- Twenty a year, two to a robot.
- The part holds one end of a fixed cross shaft, on which a wheel rocker of a mobile robot swings by a few degrees.
- Datum: the robot's centre plane, y = 0.
- It is carried by an aluminium side wall with its outer face at y = 130, and there is one on each side.
- The shaft is ground to 19.96 mm and runs through both, in one line.
- The rocker's plain bush has a 30 mm flange, whose face is at y = 170.5. It needs 0.5 mm of end play against this part.
- The rocker loads the shaft with up to 1.5 kN at y = 192.
- Dry rooms, some floor dust.

A plain sleeve does this, turned from 6061 bar and welded to the wall. It is 40 mm long, which ends it at y = 170 and leaves the 0.5 mm of play.

With a load on one side only, the nearer sleeve bears 1.5 × (192 + 150) / 300 = 1.7 kN. Over 20 by 40 mm of bore that is a mean pressure of 2.1 MPa, which is low for aluminium.

The outside is 36 mm. That leaves an 8 mm wall for the weld, and an end face wider than the bush's 30 mm flange. The free end has 0.5 mm chamfers inside and out; the inner one leads the shaft in.

Welding pulls the two sleeves out of line. So the bore is left undersize at the lathe, and both are bored in line and then reamed to 20 mm once the frame is welded. A drill would only follow the crooked holes.

The part in CadQuery (millimetres):

```python
"""Shaft boss. Its z runs outward along the shaft, from 0 at the side wall's outer face (y = 130)."""

import cadquery as cq

LEAD_IN = 0.5


def turned(profile):
    """Revolves a closed run of (diameter, z) about z."""
    return (
        cq.Workplane("XZ")
        .polyline([(d / 2, z) for d, z in profile])
        .close()
        .revolve(360, (0, 0, 0), (0, 1, 0))
    )


LEDGE_Z = 180
CASTOR_H = 145
DECK_T = 6
DECK_UNDER = LEDGE_Z - DECK_T
TUB_Y = 130
SHAFT_D = 20
BUSH = (23, 30, 16.5, 1.5)
ROCKER_BOSS = (172, 212)
END_PLAY = 0.5
SHAFT_BOSS_L = ROCKER_BOSS[0] - BUSH[3] - END_PLAY - TUB_Y


def sleeve_profile(outer, inner, length):
    return [(inner + 1, length), (outer - 1, length), (outer, length - LEAD_IN), (outer, 0), (inner, 0), (inner, length - LEAD_IN)]


SLEEVES = {"castor": (32, 12, DECK_UNDER - CASTOR_H), "shaft": (36, SHAFT_D, SHAFT_BOSS_L), "rocker": (36, BUSH[0], ROCKER_BOSS[1] - ROCKER_BOSS[0])}
kind = "shaft"

result = turned(sleeve_profile(*SLEEVES[kind]))
```
